- Passes a wrist drive's torque to the next link: 56 N m peak at up to 360°/s, with up to about 16 N m of bending.
- Datum: z = 0 at the reducer's rear face, next link toward −z.
- Reducer output: face at z = −26.5, rim Ø60 behind it, twelve M3 threads on Ø54, 6 mm deep. The reducer's fixed ring starts at z = −19; its twelve M3 screw heads on Ø74 stand out to z = −22 and leave Ø68.5 free inside them.
- Rotor bearing Ø27 with a spring washer: z −31.5 to −26.5.
- Wire tube: Ø15, with a seat of Ø15.95 at z −36.5 to −32 and a Ø19 collar in front of it.
- Fixed housing: front at z = −28.5, bore Ø82. Its rubber lip runs on Ø67 at z −26.5 to −22.5.
- Next link: neck Ø71 inside and Ø79 outside, 9.5 mm long, stopping at z = −29. Twelve radial M3 screws at z = −33.75 reach 6.3 mm in; Ø3 key pin at z = −32.
- IP54; 1,000 a year.

This is a round piece whose pilots must agree, so I turn it from bar in two set-ups and drill it afterwards. Aluminium 7075-T6 bears the pressure under small screw heads. Hard anodising protects the land from the rubber lip.

A skirt behind the disc does two jobs: its Ø60.01 bore centres on the reducer, and its outside is the Ø67 land. The land runs past the lip and ends in a cone that opens it during assembly.

In front, a Ø71 spigot enters the link. A collar of Ø81.4 stops the neck and reaches 1.5 mm into the housing with 0.3 mm of gap at the narrowest, so splashes meet it before the lip.

Twelve M3 × 12 screws sit in counterbores 4.8 mm deep, which leaves 4.8 mm of thread in the reducer. At 3,000 N each and friction of 0.15 they hold 12 × 3,000 × 0.15 × 0.027 = 146 N m. The radial threads lie midway between them.

CAD program (build123d, mm):

```python
"""Small output flange."""

import math
from types import SimpleNamespace as Sizes
from build123d import *

DOWEL_PRESS = 0.02
RING_PRESS = 0.012
PILOT_PLAY, HUB_PLAY = 0.03, 0.01  # pilots of drives and links, finish-turned to H6 and g6; the two that centre a wave generator, to 0.03 of run-out
LEAD_IN = 0.5
TURNING_GAP = 0.5
PITCH = {2: 0.4, 2.5: 0.45, 3: 0.5, 4: 0.7, 5: 0.8, 6: 1, 8: 1.25}
CLEAR = {2: 2.4, 2.5: 2.9, 3: 3.4, 4: 4.5, 5: 5.5, 6: 6.6, 8: 9}
BOLTS, SUNK = 12, 0.3  # screws in each bolt circle; a countersunk head under its neck's surface
KEY_PIN = (3, 8)
KEY_Z = 3
WEB, END_PLATE, END_SPIGOT, END_STEP, ENCODER_PLATE, BOARD_POST, BOARD_T = 4, 4, 2, 1.5, 3, 12, 1.6
COLLAR, SEAL_W, SEAL_STOP = 2.5, 4, 1  # an output flange's collar; the lip seal behind it, and the housing's shoulder that it is pressed against
LAND_PAST, LAND_LEAD_IN = 2.5, (0.5, 1)  # the lip's land runs on past the seal, and ends in a cone that opens the lip
SUPPORT = (65, 80, 7)  # a second bearing, only for a flange with a snout; it shapes nothing here
READER = (12, 18, 4)
READ_GAP = 0.5
RING_T = 2
RING_HUB = 4.5
PAD_T = 1
PAD_ROOM = 1
CONTROL_LINES = ["+24V", "CANH", "CANL", "RUN"]
WRIST_BUS = [*5 * ["GND"], *3 * ["PE"], *4 * ["+48V"], *CONTROL_LINES]


def drive(snout=0, longer_spigot=0, **given):
    """A size of drive, with the levels of its stack."""
    j = Sizes(snout=snout, **given)
    j.output = "Elbow" if snout else j.name
    j.journal, j.bearing_od, j.bearing_w = j.bearing
    j.tube = j.steady[0]
    j.tube_bore = j.bush[1]
    j.tail = j.journal - 0.5
    j.neck_l = j.band - TURNING_GAP
    j.face = -j.length
    j.seal_od = j.od if snout else j.od + 2 * SEAL_STOP
    j.seal_z = j.face + SEAL_W
    j.land_z = j.seal_z + LAND_PAST
    j.shoulder = j.face - COLLAR - snout
    j.support_z = j.shoulder + COLLAR + TURNING_GAP
    j.spigot_l = j.neck_l + longer_spigot
    j.nose = j.shoulder - j.spigot_l
    j.floor = j.face - j.bearing_w - 6
    j.hub_z = j.face + 4
    j.stack_z = WEB + 1 + j.overhang
    j.rim_z = j.stack_z + j.stack + j.overhang + END_SPIGOT + 1
    j.deck_z = j.rim_z + END_PLATE
    j.step_z = j.deck_z - END_STEP
    j.bearing_z = j.deck_z - j.bearing_w
    j.brake_hub = j.brake[1] + TURNING_GAP
    j.ring_z = j.deck_z + j.brake_hub + RING_HUB + RING_T
    j.plate_z = j.ring_z + READ_GAP + READER[2]
    j.plate_top = j.plate_z + ENCODER_PLATE
    j.slow_ring_z = j.plate_top + READER[2] + READ_GAP
    j.tube_z = j.slow_ring_z + RING_T + RING_HUB
    j.board_z = j.plate_top + BOARD_POST
    j.top_z = j.board_z + BOARD_T
    j.carrier = j.motor + 12
    j.skirt = j.post_pcd - 6
    j.reader_x = j.encoder / 2 - 4.5
    j.boss_x = j.encoder / 2 + 1.5
    j.channel = j.pad_w + PAD_ROOM
    j.clamped = j.boss_w > j.channel  # the board is screwed on two lands of the boss, and the pad lies in the channel between them
    j.boss_z = j.board_z if j.clamped else j.board_z - PAD_T
    j.finger_y = j.notch / 2 + 4
    return j


SMALL = drive(name="Small", size=17, ratio=80, od=80, land=67, ring=19, length=26.5, spline=60, roller=3.5, cup=43, cam_w=6.5, pcd=74, out_pcd=54,
              screw=3, ring_screw=30, out_screw=12, neck_screw=10, neck=79, socket=71, band=10, flange=5, ledge=8, ledge_bore=68,
              motor=55, stack=12, overhang=4, air_d=38, rotor_bore=28, slots=12, brake=(52, 12), brake_screw=(2.5, 16),
              motor_nm=0.45, rpm=4900, amps=5.5, brake_nm=0.6, rated=24, peak=56, grams=(570, 170, 120),
              bearing=(20, 27, 4), steady=(15, 21, 4), shaft_bore=16.5, bush=(10, 12, 7, 18), bush_grams=0.56, seal=(30, 37), hub=21.5, hub_t=4, hub_pcd=25.8,
              hub_screw=(2, 8), hub_screws=4, flats=18.7, encoder=36, post_pcd=61, notch=22, pad_w=28, boss_w=28, board_hole=14, tab_x=4, kit="Small",
              board=69, board_flats=62, phases="UUVVWW", motor_wire="AWG20", tube_bus=WRIST_BUS, port_bus=WRIST_BUS,
              sockets={"J1": (3.7, 25), "J2": (3.7, -25), "J3": (-13.5, 0), "J4": (-21, 18), "J5": (26, 6.3), "J6": (26, -6.3), "J7": (-21, -18)})
OVER = Rot(180, 0, 0)
BACK = Rot(0, 0, 180)
PORT = Plane((0, 0, 0), x_dir=(0, 0, 1), z_dir=(1, 0, 0)).location  # z along a housing's port
HALF = Plane((0, 0, 0), x_dir=(-1, 0, 0), z_dir=(0, 1, 0))  # radius and z of turned outlines


def corners(outline):
    """An outline of (r, z), (r, z, chamfer) or (r, z, 0, radius of the arc that ends here), as plain (r, z, arc)."""
    out = []
    for k, (r, z, *more) in enumerate(outline):
        if more and more[0]:
            for other in (outline[k - 1], outline[(k + 1) % len(outline)]):
                share = more[0] / math.dist((r, z), other[:2])
                out.append((r + (other[0] - r) * share, z + (other[1] - z) * share, 0))
        else:
            out.append((r, z, more[1] if len(more) > 1 else 0))
    return out


def half_section(outline):
    points = corners(outline)
    with BuildSketch(HALF) as sketch:
        with BuildLine():
            for a, b in zip(points, points[1:] + points[:1]):
                RadiusArc(a[:2], b[:2], b[2]) if b[2] else Line(a[:2], b[:2])
        make_face()
    return sketch.sketch


def turned(outline):
    with BuildPart() as piece:
        revolve(half_section(outline), Axis.Z)
    return piece.part


def on_circle(pcd, z, angles, down=False):
    """Places on a bolt circle; z of each points out of the face."""
    return [Rot(0, 0, a) * Pos(pcd / 2, 0, z) * (OVER if down else Pos()) for a in angles]


def evenly(count, first=0):
    return [first + 360 * k / count for k in range(count)]


def radially(d, z):
    return [Rot(0, 0, a) * Pos(d / 2, 0, z) * PORT for a in evenly(BOLTS, 180 / BOLTS)]


def holes(at, d, depth, through=False, pitch=0, ream=False, counterbore=None, sink=0, pointed=False):
    return Sizes(at=at, d=d, depth=depth, through=through, pitch=pitch, ream=ream, counterbore=counterbore, sink=sink, pointed=pointed)


def tapped(at, d, depth, through=False):
    return holes(at, d, depth, through, pitch=PITCH[d])


def drill(patterns):
    """Cuts patterns of holes into the piece that is being built."""
    for h in patterns:
        r, end = h.d / 2, h.depth + (0.6 if h.through else 0)
        outline = [(0, 0.5), (r, 0.5)]
        if h.counterbore:
            outline = [(0, 0.5), (h.counterbore[0] / 2, 0.5), (h.counterbore[0] / 2, -h.counterbore[1]), (r, -h.counterbore[1])]
        if h.sink:
            outline = [(0, 0.1), (h.sink / 2 + 0.1, 0.1), (r, r - h.sink / 2)]
        outline.append((r, -end))
        if h.pitch and not h.through:
            outline += [(r - h.pitch / 2, -end), (r - h.pitch / 2, -end - 2 * h.pitch)]
        if h.ream and not h.through:
            outline += [(r - 0.1, -end), (r - 0.1, -end - 0.5)]
        cutter = turned([*outline, (0, outline[-1][1] - 0.3 * h.d * h.pointed)])
        add([place * cutter for place in h.at], mode=Mode.SUBTRACT)


def spigot_holes(j, shoulder, bore=0):
    """Threads round a spigot that runs from z = 0 of the place shoulder toward -z."""
    deep = (j.socket - bore) / 2 if bore else j.neck_screw + SUNK - (j.neck - j.socket) / 2 + 2 * PITCH[j.screw]
    return tapped([shoulder * p for p in radially(j.socket, -j.neck_l / 2)], j.screw, deep, bool(bore))


def key_hole(j, shoulder, bore=0):
    """The key pin's hole, on the -x side of such a spigot."""
    deep = (j.socket - bore) / 2 if bore else KEY_PIN[1] / 2
    return holes([shoulder * BACK * Pos(j.socket / 2, 0, -KEY_Z) * PORT], KEY_PIN[0] - DOWEL_PRESS, deep, bool(bore), ream=True, pointed=True)


def output_flange_outline(j):
    spigot, collar, recess, seat = (j.socket - PILOT_PLAY) / 2, j.seal_od / 2 - 0.3, j.out_pcd / 2 - 1.5 * j.screw, j.face - j.bearing_w - 1
    pilot, back, front, journal = (j.spline + HUB_PLAY) / 2, j.shoulder + COLLAR - TURNING_GAP, j.shoulder - j.neck_l, (SUPPORT[0] + RING_PRESS) / 2
    sleeve, land = [], [(j.land / 2, back), (j.land / 2, j.land_z - LAND_LEAD_IN[1]), (j.land / 2 - LAND_LEAD_IN[0], j.land_z)]
    if j.snout:
        sleeve = [(spigot - 4, front), (spigot - 4, j.nose, LEAD_IN)]
        land = [(journal + 2, back), (journal + 2, j.support_z), (journal, j.support_z), (journal, j.support_z + SUPPORT[2] + 1),
                (journal - 0.25, j.support_z + SUPPORT[2] + 2), (journal - 0.25, j.land_z, 0.3)]
    return [(j.tube / 2 + 0.5, j.floor, 0.3), (recess, j.floor), (recess, front, 1), *sleeve, (spigot, j.nose, 1), (spigot, j.shoulder), (collar, j.shoulder, 0.3),
            (collar, back, 0.3), *land, (pilot, j.land_z, LEAD_IN), (pilot, j.face), (j.bearing_od / 2, j.face, 0.3), (j.bearing_od / 2, seat), (j.tube / 2 + 0.5, seat)]


def output_screw_z(j):
    return j.face - j.out_screw + 1.6 * j.screw


def output_flange_holes(j):
    front = j.shoulder - j.neck_l
    return [holes(on_circle(j.out_pcd, front, evenly(BOLTS), True), CLEAR[j.screw], j.face - front, True, counterbore=(2 * j.screw, output_screw_z(j) - front)),
            spigot_holes(j, Pos(0, 0, j.shoulder)), key_hole(j, Pos(0, 0, j.shoulder), j.out_pcd + 2 * j.screw if j.snout else 0)]


j = SMALL

with BuildPart() as piece:
    revolve(half_section(output_flange_outline(j)), Axis.Z)
    drill(output_flange_holes(j))

result = piece.part
```
